This gear takes the drive from a servo motor to the roll axis of a robot's wrist: 30 N m, 80 at peak, at up to 3,000 rpm, in semi-fluid grease. From the motor's mounting face, its 35 mm shaft reaches out 60 mm, with a 10 mm key from 12 to 52 mm and an M8 thread in its end, past a fixed pilot 10 mm high; the driven gear has 46 teeth of module 3, lies from 84 to 104 mm, and turns on an axis 120 mm away. Two more gears of the same size turn independently on that axis, from 32 to 52 and from 58 to 78 mm, and must not be touched in running; the motor has to come out backwards through a 114.3 mm hole with this part on it, and 300 are needed a year.

The teeth must work beyond the end of the motor shaft, past two gears that turn at other speeds. So the pinion is a long plain hub with a toothed crown at its far end.

At a 120 mm centre distance, 34 teeth match the 46. The crown is 108 mm over the tips and passes the 114.3 mm hole; on its way out it slides through the other two gears' teeth, which match its own. It runs from 83 to 105 mm, 1 mm wider than its partner on each side. The hub, 56 mm across, clears the other gears' tips by 20 mm.

Past the shaft's end a 20 mm web takes an M8 screw that draws the pinion home; its head sinks into a 15 mm bore. The shaft bore is 35.02 mm, so it slides on by hand, and the key carries the torque.

I turn it from 16MnCr5, slot the keyway, hob, case-harden and grind the bore. At peak the teeth carry 1.57 kN and bend at about 70 MPa. The pitch line runs at 16 m/s, so the flanks are ground too.

The keyway stops at 54 mm, and in a plain bore the slotting tool would meet solid metal there, with nowhere to run out. So the bore has a turned groove 44 mm across from 54 to 60 mm. It clears the keyway's corners, which lie 42.8 mm across; a 42 mm groove would leave them 0.4 mm deep in the metal. That leaves 6 mm of hub wall, and the grinding wheel runs out there too.

The model, in FreeCAD:

```python
"""Roll pinion."""

import math
import FreeCAD as App
import Part
from FreeCAD import Vector

LEAD = 0.5  # lead-in chamfer
SLIP = 0.02  # a keyed hub that goes on by hand
Z = Vector(0, 0, 1)


def polar(r, angle):
    return r * math.cos(math.radians(angle)), r * math.sin(math.radians(angle))


def half_section(points):
    """A closed outline (radius, height), ready to be revolved about Z."""
    corners = [Vector(r, 0, z) for r, z in points]
    return Part.Face(Part.makePolygon(corners + corners[:1]))


def gap_flank(module, teeth, backlash, count):
    """One involute flank of the tooth gap that lies on +X, from the root to just past the tip."""
    pitch = module * teeth / 2
    base, root, tip = pitch * math.cos(math.radians(20)), pitch - 1.25 * module, pitch + 1.1 * module
    involute = lambda r: math.tan(math.acos(base / r)) - math.acos(base / r) if r > base else 0
    half = lambda r: (math.pi * module / 2 + backlash) / (2 * pitch) - involute(pitch) + involute(r)
    foot = max(base, root + 0.2 * module)
    radii = [root] + [foot + (tip - foot) * k / (count - 1) for k in range(count)]
    return [polar(r, math.degrees(half(r))) for r in radii]


def gap_outline(flank):
    """The closed outline of a tooth gap, from the points of its +Y flank."""
    other = [Vector(p.x, -p.y, p.z) for p in flank]
    curves = [
        Part.LineSegment(other[0], flank[0]),
        Part.LineSegment(flank[0], flank[1]),
        Part.Arc(flank[1], flank[2], flank[3]),
        Part.LineSegment(flank[3], other[3]),
        Part.Arc(other[3], other[2], other[1]),
        Part.LineSegment(other[1], other[0]),
    ]
    return Part.Wire([c.toShape() for c in curves])


def teeth_gaps(module, count, start, end, backlash=0.1):
    """The gaps between spur teeth of 20 degrees, one of the teeth on +X."""
    flank = [Vector(x, y, start - 0.2) for x, y in gap_flank(module, count, backlash, 3)]
    gap = Part.Face(gap_outline(flank)).extrude(Z * (end - start + 0.4))
    return [gap.rotated(Vector(0, 0, 0), Z, 360 * (k + 0.5) / count) for k in range(count)]


MOTOR_SHAFT = 35
MOTOR_REACH = 60
MOTOR_NOSE = 10
RUN_OUT = 6  # length of the groove in which the slotting tool and the grinding wheel run out
RUN_OUT_D = 44  # clears the keyway's corners
MODULE = 3
PINION_TEETH = 34


def tip(teeth):
    return MODULE * (teeth + 2)


# Keyed on a motor's shaft and drawn onto its end by a screw; heights run from the motor's face.
start, end = 83, 105
hub = MOTOR_NOSE + 1
hub_r = 56 / 2
tip_r = tip(PINION_TEETH) / 2
bore_r = (MOTOR_SHAFT + SLIP) / 2
bore_end = MOTOR_REACH - RUN_OUT

outside = [
    (hub_r - LEAD, hub),
    (hub_r, hub + LEAD),
    (hub_r, start),
    (tip_r - LEAD, start),
    (tip_r, start + LEAD),
    (tip_r, end - LEAD),
    (tip_r - LEAD, end),
]
inside = [
    (bore_r + LEAD, hub),
    (bore_r, hub + LEAD),
    (bore_r, bore_end - LEAD),
    (bore_r + LEAD, bore_end),
    (RUN_OUT_D / 2, bore_end),
    (RUN_OUT_D / 2, MOTOR_REACH),
    (9 / 2, MOTOR_REACH),
    (9 / 2, 80),
    (15 / 2, 80),
    (15 / 2, end),
]
part = half_section(outside + inside[::-1]).revolve(Vector(0, 0, 0), Z, 360)
# The seam goes where a tooth gap and the keyway are cut away
part = part.rotated(Vector(0, 0, 0), Z, 180 / PINION_TEETH)

# A keyway on the +X side of the hub's bore
width, room = 10, 3.3
keyway = Part.makeBox(MOTOR_SHAFT / 2 + room, width, bore_end - hub, Vector(0, -width / 2, hub))
part = part.cut(keyway)

part = part.cut(teeth_gaps(MODULE, PINION_TEETH, start, end))

result = part
Part.show(result)
```
